Design the shaft of a 5.73 N m servo motor, 20,000 a year. Stations are in mm behind the mounting face.

Outside, it is 14 h6 and reaches -30, for hubs on a 5 x 5 x 24 key, round at its inner end, with an M5 screw in the end. A seal lip for 15 mm runs at 3.9 and is fitted over the tip. The front bearing, 15 mm bore, lies from 7.2 to 16.2. The rotor core with its end rings lies from 17.0 to 66.6; its bore is 17.95, with a tab 2.95 wide reaching in to 8.1 from the axis, in line with the key. The rear bearing, 10 mm bore and 15.1 over its inner ring, lies from 70.4 to 78.4. A holder clamps it from behind, with a pilot 5.97 across and 2 long, then an M5 stud reaching 9 mm in from the bearing's face.

Loads are 245 N radial at -15 and 74 N axial. Both bearings are pressed on.

The diameters step up from both ends to the core, so everything slides on from its own side. I turn the shaft from C45 bar, knurl the core's seat, mill the grooves, harden the seal's track and grind the journals in one holding, so that they run true to each other.

From the 14 mm end a cone of about 20 degrees rises to 15.006 mm at -2 and spreads the seal lip without cutting it. That journal serves seal and bearing. The core's seat is 18 mm, with a groove 3 mm wide and 1 mm deep for the tab; a 20 mm collar at 66.6 stops the core. A 13 mm shoulder meets only the rear bearing's inner ring.

Grinding reliefs 0.25 mm deep let both bearings seat squarely. At the front one the bending stress is 104 N x 59.5 mm / 300 mm³ = 21 MPa, which is low for C45. The shaft ends at 78.0, 0.4 mm short of the bearing's face, so the holder clamps the bearing and not the shaft.

CAD program (FreeCAD, mm):

```python
"""Shaft."""

import math
import FreeCAD as App
import Part
from FreeCAD import Vector

PILOT_H = 3
RECESS_DEPTH = 4
LEAD_IN = 0.3
SEAL_W = 4
SEAL_Z = RECESS_DEPTH - PILOT_H
SEAL_STOP_T = 0.8
WAVE_H = 1.4
WAVE_Z = SEAL_Z + SEAL_W + SEAL_STOP_T
FRONT_BEARING = (15, 32, 9)
FRONT_BEARING_Z = WAVE_Z + WAVE_H
SHEET_T, SHEETS = 0.35, 136  # the dies stack each pack to its height, within half a sheet; the count is nominal
STACK_L, STACK_Z = SHEET_T * SHEETS, 18
STACK_MIDDLE, STACK_END = STACK_Z + STACK_L / 2, STACK_Z + STACK_L
SHAFT_D, SHAFT_OUT, TIP_CHAMFER = 14, 30, 0.5  # h6
TIP_THREAD, TIP_TAP, TIP_DRILL, TIP_SINK = 5, 12, 15, 6.4  # M5
KEY_W = 5
KEY_L = 24
KEYWAY_DEPTH = 3
KEY_GRIP = 0.02
JOURNAL_Z, JOURNAL_LEAD = -2, 1.4  # the seal's track begins here, behind a 20 degree lead-in
BEARING_GRIP = 0.006  # k5
CORE_SEAT_D = 18
COLLAR_D = 20
COLLAR_L = 1.5
SHOULDER_D = 13
UNDERCUT_W, UNDERCUT_DEPTH = 1.3, 0.25  # grinding reliefs
CORE_KEY_W = 3
CORE_KEY_DEPTH = 1
BALANCE_T = 1
REAR_BEARING = (10, 26, 8)
REAR_BEARING_Z = 70.4
HOLDER_Z = REAR_BEARING_Z + REAR_BEARING[2]
SHAFT_END = HOLDER_Z - 0.4  # short of the bearing's face, so that the holder clamps it
HOLDER_PILOT = 6
HOLDER_PILOT_L = 2
TAIL_TAP, TAIL_DRILL = 10.5, 13
TAP_DRILL = {2: 1.6, 2.5: 2.05, 3: 2.5, 5: 4.2}


def tan(degrees):
    return math.tan(math.radians(degrees))


def half_section(points):
    """The closed outline (radius, z) of a round piece."""
    corners = [Vector(0, r, z) for r, z in points]
    return Part.Face(Part.makePolygon(corners + corners[:1]))


def blind_hole(d, depth, drill=None, deeper=0):
    """A hole down from z = 0 that ends in its drill's point; a thread has its tap drill beyond it."""
    r, end = (drill or d) / 2, depth + deeper
    step = [(d / 2, -depth), (r, -depth)] if drill else []
    section = half_section([(0, 0), (d / 2, 0), *step, (r, -end), (0, -end - r / tan(59))])
    return section.revolve(Vector(0, 0, 0), Vector(0, 0, 1), 360)


def shaft_outline(stock=0.0, undercuts=True):
    """The shaft's outside as (radius, z) from the tip; stock is left on what is ground."""
    out, front, rear = SHAFT_D / 2 + stock, (FRONT_BEARING[0] + BEARING_GRIP) / 2 + stock, (REAR_BEARING[0] + BEARING_GRIP) / 2 + stock
    seat_z, collar_z, seat = FRONT_BEARING_Z + FRONT_BEARING[2], STACK_END + BALANCE_T, CORE_SEAT_D / 2

    def undercut(radius, z, way):
        floor = radius - stock - UNDERCUT_DEPTH
        return [(radius, z + way * UNDERCUT_W), (floor, z + way * UNDERCUT_W), (floor, z)][::-way] if undercuts else [(radius, z)]

    return [(out - TIP_CHAMFER, -SHAFT_OUT), (out, TIP_CHAMFER - SHAFT_OUT), (out, JOURNAL_Z - JOURNAL_LEAD), (front, JOURNAL_Z), *undercut(front, seat_z, -1),
            (seat - 0.2, seat_z), (seat, seat_z + 0.4), (seat, collar_z), (COLLAR_D / 2, collar_z), (COLLAR_D / 2, collar_z + COLLAR_L),
            (SHOULDER_D / 2, collar_z + COLLAR_L), (SHOULDER_D / 2, REAR_BEARING_Z), *undercut(rear, REAR_BEARING_Z, 1), (rear, SHAFT_END - TIP_CHAMFER), (rear - TIP_CHAMFER, SHAFT_END)]


def key_outline(width, height, z):
    """Square at the shaft's tip, round at the other end."""
    r = width / 2
    round_z = z + KEY_L - r
    left, right = Vector(-r, height, round_z), Vector(r, height, round_z)
    sides = Part.makePolygon([left, Vector(-r, height, z), Vector(r, height, z), right])
    end = Part.Arc(right, Vector(0, height, z + KEY_L), left).toShape()
    return Part.Face(Part.Wire(sides.Edges + [end]))


shaft = half_section([(0, -SHAFT_OUT), *shaft_outline(), (0, SHAFT_END)]).revolve(Vector(0, 0, 0), Vector(0, 0, 1), 360)

keyway = key_outline(KEY_W - KEY_GRIP, SHAFT_D / 2 - KEYWAY_DEPTH, -SHAFT_OUT).extrude(Vector(0, KEY_W, 0))
shaft = shaft.cut(keyway)

core_key_l = STACK_L + 10
core_keyway = Part.makeBox(CORE_KEY_W, CORE_KEY_W, core_key_l,
                           Vector(-CORE_KEY_W / 2, CORE_SEAT_D / 2 - CORE_KEY_DEPTH, STACK_MIDDLE - core_key_l / 2))
shaft = shaft.cut(core_keyway)

tip = Vector(0, 0, -SHAFT_OUT)
tip_hole = blind_hole(TIP_THREAD, TIP_TAP, TAP_DRILL[5], TIP_DRILL - TIP_TAP)
tip_hole = tip_hole.rotated(Vector(0, 0, 0), Vector(1, 0, 0), 180).translated(tip)
shaft = shaft.cut(tip_hole)
shaft = shaft.cut(Part.makeCone(TIP_SINK / 2, 0, TIP_SINK / 2 / tan(30), tip))

tail_hole = blind_hole(TIP_THREAD, TAIL_TAP, TAP_DRILL[5], TAIL_DRILL - TAIL_TAP).translated(Vector(0, 0, SHAFT_END))
shaft = shaft.cut(tail_hole)
shaft = shaft.cut(Part.makeCylinder(HOLDER_PILOT / 2, HOLDER_PILOT_L, Vector(0, 0, SHAFT_END - HOLDER_PILOT_L)))
lead_r = HOLDER_PILOT / 2 + LEAD_IN
shaft = shaft.cut(Part.makeCone(0, lead_r, lead_r, Vector(0, 0, SHAFT_END - lead_r)))

result = shaft
Part.show(result)
```
